Four hollow posts, 20 mm square and closed at the top, carry the removable load tray of a small outdoor robot, and each needs a foot. The foot stands on a steel pad 22 mm wide and 72 mm long that has two M6 threads on its long centre line, 24 mm either side of the post's middle, and the cap screws' heads are 10 mm across. The 200 kg load is centred 60 mm ahead of the posts' middle, and front and rear posts stand 372 mm apart, so each front post brings down 650 N, and on a side slope a further 275 N acts across the pad's narrow direction, 125 mm above it. The rear posts carry less, but all four feet are alike. Rain and mud are normal; 800 feet a year.

The side force decides the thickness. It makes 275 × 125 = 34 N m at a front post, and the foot can only lever against its long edge, 11 mm from the screws. That pulls each screw with about 1.6 kN. The plate bends between screw and post, over 14 mm: 1,563 × 14 / 132 = 166 MPa at 6 mm thickness. At 4 mm it would be 373 MPa, beyond S235.

So the foot is a 6 mm laser-cut plate with the pad's outline, 22 x 72 mm. Two 6.6 mm holes, 48 mm apart, leave 9 mm between screw head and post for the weld. A third hole of the same size, under the post, lets air out while the closed tube is welded on; the pad covers it later. Powder coat follows welding.

The part in build123d (millimetres):

```python
"""Post foot."""

from build123d import *

SIDES = (1, -1)
PLATE = 6
CLEAR = {3: 3.4, 4: 4.5, 5: 5.5, 6: 6.6, 8: 9, 12: 13, 20: 20.5}
PAD_W = 22
PAD_L = 72
FOOT_SCREW_Y = 24
t = PLATE
hole = CLEAR[6]
vent = True

with BuildPart() as plate:
    with BuildSketch():
        RectangleRounded(PAD_W, PAD_L, 2)
        with Locations([(0, s * FOOT_SCREW_Y) for s in SIDES]):
            Circle(hole / 2, mode=Mode.SUBTRACT)
        if vent:
            Circle(hole / 2, mode=Mode.SUBTRACT)
    extrude(amount=t)

result = plate.part
```
